This lower housing half of a door-lock actuator sits on a panel at z −17, held by M5 bolts at (−13.3, 5) and (25, 48); x runs right, y rearward and z up from where the plunger's axis meets the front wall. It joins a PBT-GF30 cover permanently and splash-tight, along x −9 to 30.5 and y 0 to 60.5 (from x −18.5 behind y 41.5), at z 0 in front and −9 behind y 27. Between them they hold an 11.4 mm plunger tube with 7.5 mm wide guide pegs reaching z −14.9, its buffers stopping at y 2 and 36; a 3 mm axle on that axis, thrusting 240 N at y 36 and 46 and ending at 58.2; a 29.1 mm gear at y 46.7 to 54.7; and a 24.2 × 18.3 × 30.5 mm motor at x 17 from y 10.5. A 17 mm neck on the cover holds a connector along x at y 38 and z 0, out to x 39; the connector's barbs reach in to x 26.8, between y 32.4 and 43.6. An 18.2 mm boot cuff grips the front, its air passing a 4.6 × 3 mm felt disc; 200,000 a year, −40 to 80 °C.

The cover's resin decides the material: PBT-GF30 again, so that the halves weld. It is injection moulded in a plain open-and-shut mould parted along the stepped seam, with 1.8 mm main walls.

A tongue 0.85 mm thick and 1.8 mm high runs round the seam and overlaps the cover by 0.3 mm, which melts in ultrasonic welding. Outer flanges give the horn its land. The weld passes inside the rear bolt, so neither bolt hole opens into the sealed room.

The axle's thrust block fills the 10 mm between y 36 and 46. A pocket from outside cores it, so it does not sink. Its bore is 3.2 mm for the 3 mm axle. Thin ribs form the peg rails and motor saddles.

The boot's cuff stretches over a 19.2 mm nose and behind a 21 mm lip. The felt is squeezed into a 4 mm seat above a 3 mm vent, which opens downward, 11 mm clear of the panel.

CAD program (FreeCAD, mm):

```python
"""Base."""

import FreeCAD as App
import Part
from FreeCAD import Vector
from math import atan, atan2, copysign, cos, radians, remainder, sin, tan, tau

WALL, DRAFT, PLAY, SLIP, FLOAT = 1.8, 1, 0.2, 0.1, 0.3  # play and float where pieces run, slip where they only go together
SLOPE = tan(radians(DRAFT))
HALF, LEDGE, EDGE_R, LEDGE_R, CORNER_R, BIG_CORNER_R, NOOK_R, BLEND_R = 17, 12, 2.2, 1.5, 3, 5.5, 0.8, 0.4
LEFT, SIDE, STEP_X, RIGHT, SLANT_X = -18.5, -9, -7, 30.5, 15
SHOULDER_Y, CHAMBER_Y, CHAMBER_R, SLANT_Y, BACK = 34.5, 41.5, 3.5, 52.5, 60.5
COVER_STEP, BASE_STEP = 2.8, 4.5
NOTCH_W, NOTCH_IN, NOTCH_Z = 5.5, 1, 5.8
POCKET_W, POCKET_L, POCKET_Y = 11, 6.4, 41
BOSS_D, BOSS_RISE, FRONT_BOSS, REAR_BOSS = 9, 0.5, (-13.3, 5), (25, 48)
BOLT_D = 5.5  # M5 clearance, ISO 273; the bosses bear 0.6 N m under washers, so the door's bolts take lock nuts
FLANGE, FRONT_FLANGE_X, FRONT_FLANGE_Y, RIGHT_FLANGE_Y, REAR_FLANGE_X, CUFF_RELIEF = 2.8, (-20, 24), 11.5, (7.7, 19), (-19, 12), 25
NECK_Y = 38
NECK_X = 39
RING_D = 20
DROP, RAMP = 9, (20, 27)  # the seam steps down to pass under the neck
NOSE_R, NOSE_L, NOSE_BORE, LIP_R, LIP_L, SLEEVE_R, SLEEVE_Y = 9.6, 5.8, 11.8, 10.5, 1.4, 7.7, -12
POCKET_Z, RIB, SADDLE_Y, REAR_BEARING_Y = 3.4, 1.3, 18, 56.3
TONGUE = 0.85
TONGUE_H = 1.8
MELT = 0.3
HORN_LAND = 2
VENT_Y = 4.3
VENT_D = 3
FILTER_SEAT = 4
FILTER_T = 3
CEILING = HALF - WALL + 0.3
FILTER_Z = WALL - NOTCH_Z
REAR = [(RIGHT, SLANT_Y, BIG_CORNER_R), (SLANT_X, BACK, BIG_CORNER_R), (LEFT, BACK, CHAMBER_R), (LEFT, CHAMBER_Y, CHAMBER_R)]
HOOD = (STEP_X, -SIDE, COVER_STEP, BACK / 3, CORNER_R, CORNER_R)  # over the end of the plunger's run
RIM = [(SIDE, 0, CORNER_R), (RIGHT, 0, BIG_CORNER_R), *REAR, (SIDE, CHAMBER_Y, NOOK_R)]
MOTOR_D, MOTOR_FLATS, MOTOR_L, MOTOR_Y = 24.2, 18.3, 30.5, 10.5  # 280-size flat can
CAN_BOSS_D = 6.2
CAP_BOSS_D = 10
MOTOR_BOSS_L = 2
MODULE = 0.5
PINION_TEETH = 11
WHEEL_TEETH = 57
GEAR_Y = 50.7
AXLE_D = 3
NUT_Y = 27
MOTOR_X = MODULE * (PINION_TEETH + WHEEL_TEETH) / 2
PEG_W = 7.5
RAIL_X, RAIL_Z = (PEG_W + RIB) / 2 + PLAY, LEDGE - WALL
BOOT_Y = (-19.6, -2.4)
BARB_L = 1.6
BARB_ROOM = 2 * (BARB_L + 2 * FLOAT + PLAY)
X, Y, Z = Vector(1, 0, 0), Vector(0, 1, 0), Vector(0, 0, 1)


def polygon(points):
    """A flat face on these points."""
    return Part.Face(Part.makePolygon([*points, points[0]]))


def edges_within(shape, low, high):
    """The edges whose centres lie in the box from low to high."""
    box = App.BoundBox(*low, *high)
    return [edge for edge in shape.Edges if box.isInside(edge.CenterOfMass)]


def pad(x, y, width, length, root, tip, taper=DRAFT / 2):
    """A drafted post, width by length at its root."""
    loss = 2 * abs(tip - root) * tan(radians(taper))
    sections = []
    for w, l, z in ((width, length, root), (width - loss, length - loss, tip)):
        signs = ((-1, -1), (1, -1), (1, 1), (-1, 1), (-1, -1))
        sections.append(Part.makePolygon([Vector(x + i * w / 2, y + j * l / 2, z) for i, j in signs]))
    return Part.makeLoft(sections, True, True)


def outline(corners, inset, z):
    """A closed path on (x, y, radius) corners, taken counterclockwise."""
    arcs = []
    for (x0, y0, _), (x, y, r), (x1, y1, _) in zip(corners[-1:] + corners, corners, corners[1:] + corners[:1]):
        start, end = atan2(y - y0, x - x0), atan2(y1 - y, x1 - x)
        turn = remainder(end - start, tau)
        r = copysign(r, turn)  # negative in a nook
        centre_x = x - r * (tan(turn / 2) * cos(start) + sin(start))
        centre_y = y - r * (tan(turn / 2) * sin(start) - cos(start))
        arcs.append(
            [Vector(centre_x + (r - inset) * sin(a), centre_y - (r - inset) * cos(a), z) for a in (start, start + turn / 2, end)]
        )
    edges, here = [], arcs[-1][-1]
    for first, middle, last in arcs:
        edges += [Part.LineSegment(here, first).toShape(), Part.Arc(first, middle, last).toShape()]
        here = last
    return Part.Wire(edges)


def column(corners, inset=0):
    """A plain block on these corners, as high as both halves."""
    return Part.Face(outline(corners, inset, -HALF)).extrude(2 * HALF * Z)


def drafted(corners, *sections):
    """A block on these corners through (height, inset) sections."""
    return Part.makeLoft([outline(corners, inset, z) for z, inset in sections], True, True)


def oblong(left, right, front, back, left_r=EDGE_R, right_r=EDGE_R):
    return [(left, front, left_r), (right, front, right_r), (right, back, right_r), (left, back, left_r)]


def tier(corners, top, edge_r, inset=0):
    """A drafted block, back upward, from beyond the seam up to top, with a rounded upper edge."""
    sections = [(z, inset + z * SLOPE) for z in (-DROP, top - inset)]
    block = drafted(corners, *sections)
    upper = max(block.Faces, key=lambda face: face.CenterOfMass.z)
    return block.makeFillet(edge_r, upper.Edges)


def under_seam(rise=0, far=120):
    """All that lies below the stepped seam, lifted by rise."""
    shift = rise * tan(atan2(DROP, RAMP[1] - RAMP[0]) / 2)  # keeps the ramp's distance equal to rise
    profile = [(-far, -far), (far, -far), (far, -DROP), (RAMP[1], -DROP), (RAMP[0], 0), (-far, 0)]
    return polygon([Vector(-far, y + shift, z + rise) for y, z in profile]).extrude(2 * far * X)


def along_seam(plan, low, high):
    """A layer of this plan that follows the seam."""
    return plan.common(under_seam(high)).cut(under_seam(low))


def crown(step):
    return [(STEP_X, step, CORNER_R), (RIGHT, step, CORNER_R), *REAR, (STEP_X, CHAMBER_Y, NOOK_R)]


def nose(section):
    """Half a round about the plunger's axis, from (radius, y) corners; its end has draft."""
    end = section[-1][1]
    profile = [(0, section[0][1]), *section, (0, end)]
    half = polygon([Vector(r, y, 0) for r, y in profile]).revolve(Vector(0, 0, 0), -Y, 180)
    beyond = [(end, 0), (end + HALF * SLOPE, HALF), (end - 1, HALF), (end - 1, 0)]
    return half.cut(polygon([Vector(-HALF, y, z) for y, z in beyond]).extrude(2 * HALF * X))


def pocket():
    return pad(0, POCKET_Y, POCKET_W, POCKET_L, HALF, POCKET_Z, DRAFT)


def bolt_corner(r):
    """The rear boss with the corner behind it."""
    turn = atan((RIGHT - SLANT_X) / (BACK - SLANT_Y))
    x, y = REAR_BOSS[0] - r / tan(turn / 2), REAR_BOSS[1] - r
    return [(x, y, r), (x + BACK, y, 1), (x + BACK * cos(turn), y + BACK * sin(turn), 1)]


def room(step):
    # The inside of a housing half, back upward
    return (
        tier(crown(step), HALF, 0.5, WALL)
        .fuse(tier(oblong(*HOOD), HALF, 0.5, WALL))
        .fuse(tier(RIM, LEDGE, 0.5, WALL))
        .cut(pad(MOTOR_X, 0, NOTCH_W + 2 * WALL, 2 * (step + NOTCH_IN + WALL + HALF * SLOPE), HALF, NOTCH_Z - WALL))
        .removeSplitter()
    )


def shell(step, boss_top, boss_r, bulges):
    """The housing half without its ribs, back upward."""
    left, right, notch_y, lap = MOTOR_X - NOTCH_W / 2, MOTOR_X + NOTCH_W / 2, step + NOTCH_IN, CORNER_R + 1
    # Crown with its notch
    half = tier(crown(step), HALF, EDGE_R).cut(pad(MOTOR_X, notch_y, NOTCH_W, 2 * lap, HALF + 1, 0))
    half = half.makeFillet(BLEND_R, edges_within(half, (left - 1, step - 1, HALF / 3), (right + 1, step + 1, LEDGE)))
    half = half.fuse(tier(oblong(left - lap, right + lap, notch_y, BACK / 3, CORNER_R, CORNER_R), HALF, EDGE_R))
    # Ledges on both sides of the notch, its floor, and the shoulder
    half = (
        half.fuse(tier(oblong(SIDE, left, 0, GEAR_Y, left_r=CORNER_R), LEDGE, LEDGE_R))
        .fuse(tier(oblong(right, RIGHT, 0, BACK / 3, right_r=BIG_CORNER_R), LEDGE, LEDGE_R))
        .fuse(tier(oblong(left - lap, right + lap, 0, BACK / 3, 1, 1), NOTCH_Z, 0.3))
        .fuse(tier(oblong(SIDE, 0, SHOULDER_Y, SLANT_Y), HALF, LEDGE_R))
    )
    for bulge in bulges:
        half = half.fuse(bulge)
    # The pocket cores out the spindle's bearing block; its left edge stays sharp
    half = half.removeSplitter().cut(pocket())
    half = half.makeFillet(
        LEDGE_R,
        edges_within(
            half, (-POCKET_W / 4, POCKET_Y - POCKET_L, HALF - 0.1), (POCKET_W, POCKET_Y + POCKET_L, HALF + 0.1)
        ),
    )
    # Bosses, the web to the front one, and the cored nose with a lip for the boot and a sleeve that guides the plunger
    for x, y in (FRONT_BOSS, REAR_BOSS):
        half = half.fuse(Part.makeCone(BOSS_D / 2, BOSS_D / 2 + boss_top * SLOPE, boss_top, Vector(x, y, boss_top), -Z))
    half = (
        half.fuse(pad(SIDE, FRONT_BOSS[1], WALL, 2 * WALL, 0, LEDGE - WALL))
        .fuse(nose([(NOSE_R, WALL), (NOSE_R, LIP_L - NOSE_L), (LIP_R, LIP_L - NOSE_L), (LIP_R, 0.6 - NOSE_L), (NOSE_R, -NOSE_L)]))
        .fuse(nose([(SLEEVE_R, 0), (SLEEVE_R, SLEEVE_Y)]))
        .cut(room(step))
        .cut(nose([(-SIDE - WALL, 0), (-SIDE - WALL, WALL - NOSE_L)]))
    )
    # the rear boss fills its corner inside
    loss = (CEILING + DROP) * tan(radians(DRAFT / 2))
    return half.fuse(drafted(bolt_corner(boss_r), (-DROP, loss), (CEILING, 0)).common(column(RIM, WALL / 2)))


def flanges():
    """Lands for the welder's horn and nest."""
    (left, right), round_boss = FRONT_FLANGE_X, FRONT_FLANGE_Y - FRONT_BOSS[1]
    return (
        column([(left, -FLANGE, 0.3), (right, -FLANGE, 0.3), (right, FRONT_FLANGE_Y, 0.3), (left, FRONT_FLANGE_Y, round_boss)])
        .fuse(column(oblong(0, RIGHT + FLANGE, *RIGHT_FLANGE_Y, 0.3, 0.3)))
        .fuse(column(oblong(SIDE - FLANGE, 0, 0, SLANT_Y)))
        .fuse(column(oblong(*REAR_FLANGE_X, SLANT_Y, BACK + FLANGE, 1, 1)))
        .cut(column(RIM, WALL - 0.3))
        .cut(Part.makeBox(2 * NOSE_R - WALL, 3 * FLANGE, 2 * HALF, Vector(WALL / 2 - NOSE_R, -1.5 * FLANGE, -HALF)))
        .cut(Part.makeBox(CUFF_RELIEF, FLANGE, 2 * HALF, Vector(-CUFF_RELIEF / 2, BOOT_Y[1] - FLANGE, -HALF)))
    )


def sealed(inset, reach):
    # The plan of the sealed room, which reaches into the nose and leaves the rear bolt outside
    return (
        column(RIM, inset)
        .fuse(Part.makeBox(-2 * (SIDE + inset), 2 * reach, 2 * HALF, Vector(SIDE + inset, -reach, -HALF)))
        .cut(column(bolt_corner(BOLT_D / 2 + SLIP + inset)))
        .removeSplitter()
    )


def weld_ring(outer, inner, height, lead):
    # A ring on the seam, between two insets of the sealed room
    ring = along_seam(sealed(outer, NOSE_L - outer), 0, height)
    top = [edge for face in ring.Faces if face.normalAt(0, 0).z > 0.5 for edge in face.Edges]
    rim = [edge for edge in top if sum(edge.isSame(other) for other in top) == 1]
    return ring.makeChamfer(lead, rim).cut(sealed(inner, NOSE_L))


def ribs():
    # Guide rails, motor saddles and both bearing blocks, back upward; all stop short of the other half's
    left, right, front, back = MOTOR_X - MOTOR_FLATS / 2 - RIB, RIGHT - RIB, COVER_STEP + RIB, BACK - RIB
    inside = pad(-WALL / 4, POCKET_Y, POCKET_W + 2.5 * WALL, POCKET_L + 2 * WALL, CEILING, SLIP)
    for x in (-RAIL_X, RAIL_X):
        inside = inside.fuse(pad(x, (front + POCKET_Y) / 2, RIB, POCKET_Y - front, CEILING, RAIL_Z))
    for y in (MOTOR_Y - RIB / 2 - SLIP, SADDLE_Y, MOTOR_Y + MOTOR_L + RIB / 2 + SLIP):
        inside = inside.fuse(pad((left + right) / 2, y, right - left, RIB, CEILING, SLIP))
    return inside.cut(pocket()).fuse(
        pad(0, (REAR_BEARING_Y + back) / 2, AXLE_D + 2 * WALL, back - REAR_BEARING_Y, CEILING, SLIP)
    )


def motor_can(grow):
    flats, height = MOTOR_FLATS + 2 * grow, MOTOR_D + 1
    return (
        Part.makeCylinder(MOTOR_D / 2 + grow, MOTOR_L, Vector(MOTOR_X, MOTOR_Y, 0), Y)
        .common(Part.makeBox(flats, MOTOR_L, height, Vector(MOTOR_X - flats / 2, MOTOR_Y, -height / 2)))
        .fuse(Part.makeCylinder(CAN_BOSS_D / 2, 2 * MOTOR_BOSS_L, Vector(MOTOR_X, MOTOR_Y - MOTOR_BOSS_L, 0), Y))
        .fuse(Part.makeCylinder(CAP_BOSS_D / 2, 2 * MOTOR_BOSS_L, Vector(MOTOR_X, MOTOR_Y + MOTOR_L - MOTOR_BOSS_L, 0), Y))
    )


def bores():
    # Bolt holes, and the room for axle, motor and plunger
    depth = DROP + HALF + BOSS_RISE
    cut = (
        motor_can(SLIP)
        .fuse(Part.makeCylinder((AXLE_D + PLAY) / 2, BACK - WALL - NUT_Y, Vector(0, NUT_Y, 0), Y))
        .fuse(Part.makeCylinder(NOSE_BORE / 2, 2 * WALL - SLEEVE_Y, Vector(0, SLEEVE_Y, 0), Y))
    )
    for x, y in (FRONT_BOSS, REAR_BOSS):
        cut = cut.fuse(Part.makeCone((BOLT_D + depth * SLOPE) / 2, BOLT_D / 2, depth, Vector(x, y, DROP), -Z))
    return cut


# The horn's land runs on under the neck and along the slant, and the gear chamber meets the cover flush
land = (
    column([*RIM[:4], (SIDE, BACK, CORNER_R)], -HORN_LAND)
    .cut(column(RIM, 1))
    .common(column(oblong(0, NECK_X, RIGHT_FLANGE_Y[0] + 1, BACK + FLANGE, 0.5, 0.5)))
)
flush = 2 * DROP * SLOPE
bulges = [tier(oblong(*HOOD), HALF, EDGE_R), tier(oblong(LEFT, 0, CHAMBER_Y, BACK, CHAMBER_R, CHAMBER_R), HALF - flush, EDGE_R, -flush)]
base = (
    shell(BASE_STEP, HALF, BOLT_D / 2 + WALL + PLAY, bulges)
    .mirror(Vector(0, 0, 0), Z)
    .common(under_seam())
    .fuse(ribs().mirror(Vector(0, 0, 0), Z))
)
# The ribs back the weld's tongue, and above it they clear the cover's wall and the connector's barbs
for inset, rise in ((WALL - SLIP, 0), (WALL + PLAY, TONGUE_H)):
    base = base.cut(along_seam(column(RIM).cut(column(RIM, inset)), rise, HALF))
base = (
    base.cut(pad(SIDE, POCKET_Y, 2 * (WALL + PLAY + SLIP), 2 * POCKET_L, 0, TONGUE_H - DROP))
    .cut(pad(RIGHT - WALL, NECK_Y, BARB_ROOM, RING_D, 0, -DROP))
    .fuse(along_seam(flanges().fuse(land), -WALL, 0))
    .fuse(weld_ring(WALL - TONGUE, WALL, TONGUE_H, MELT))
    .cut(bores())
)
# The vent opens downward into the notch, under the filter's seat
vent = Vector(MOTOR_X, VENT_Y, FILTER_Z + FILTER_T)
base = (
    base.fuse(pad(MOTOR_X, VENT_Y, FILTER_SEAT + 2, FILTER_SEAT + 2, RIB - NOTCH_Z, FILTER_Z + FILTER_T))
    .cut(Part.makeCylinder(FILTER_SEAT / 2, FILTER_T, vent, -Z))
    .cut(Part.makeCylinder(VENT_D / 2, NOTCH_Z, vent, -Z))
)

result = base.removeSplitter()
Part.show(result)
```
